A trolley runs outdoors on plastic rollers, each on a 6201 ball bearing (12 x 32 x 10 mm). An M12 screw clamps the bearing's inner ring to a flat aluminium wall. This part sits between ring and wall.

- The bearing's middle plane is 15 mm from the wall.
- Only the inner ring may be touched; its shoulder is about 18.4 mm across.
- The turning roller reaches 6 mm past the bearing toward the wall. Its opening there is 27 mm.
- Load on the roller: 740 N across the screw.
- The joint at the wall must not open or rock under that load.
- 80 a year.

The load acts 15 mm from the wall, so the screw joint sees 740 N x 15 mm = 11 N m. A wide foot resists that best. A 24 mm foot touches the wall over D = 23 mm, inside its chamfer, and round a bore of d = 12.1 mm. The joint starts to open at one edge unless the screw force is at least 8 x moment x D / (D² + d²), which is 3.0 kN, or only 36 MPa in the M12 screw; an 18 mm foot would need 3.5 kN.

The foot is therefore 24 mm across, which leaves 1.5 mm all round inside the roller's 27 mm opening. At the bearing it steps down to a nose 18 mm across and 3 mm long, so that it meets only the inner ring and stays clear of the outer ring and seal. The whole length is 10 mm, which puts the bearing's middle at 15 mm.

The bore is 12.1 mm, close on the M12 screw, and keeps the part central. It is turned from 303 bar, which cuts cleanly and does not need plating outdoors. The edge at the wall has a 0.5 mm chamfer.

The model, in FreeCAD:

```python
"""Short spacer."""

import FreeCAD as App
import Part
from FreeCAD import Vector

LEAD_IN = 0.5
SPACER_D = 24
SPACER_NOSE = (18, 3)
SPACER_BORE = 12.1
SHORT_SPACER = 10


def turned(outline):
    """The half section through (radius, z) points, revolved about Z."""
    points = [Vector(x, 0, z) for x, z in outline]
    half = Part.Face(Part.makePolygon(points + points[:1]))
    return half.revolve(Vector(0, 0, 0), Vector(0, 0, 1), 360)


length = SHORT_SPACER

(nose_d, nose_l), r = SPACER_NOSE, SPACER_D / 2
outline = [
    (SPACER_BORE / 2, 0),
    (r - LEAD_IN, 0),
    (r, LEAD_IN),
    (r, length - nose_l),
    (nose_d / 2, length - nose_l),
    (nose_d / 2, length),
    (SPACER_BORE / 2, length),
]
spacer = turned(outline)

result = spacer
Part.show(result)
```
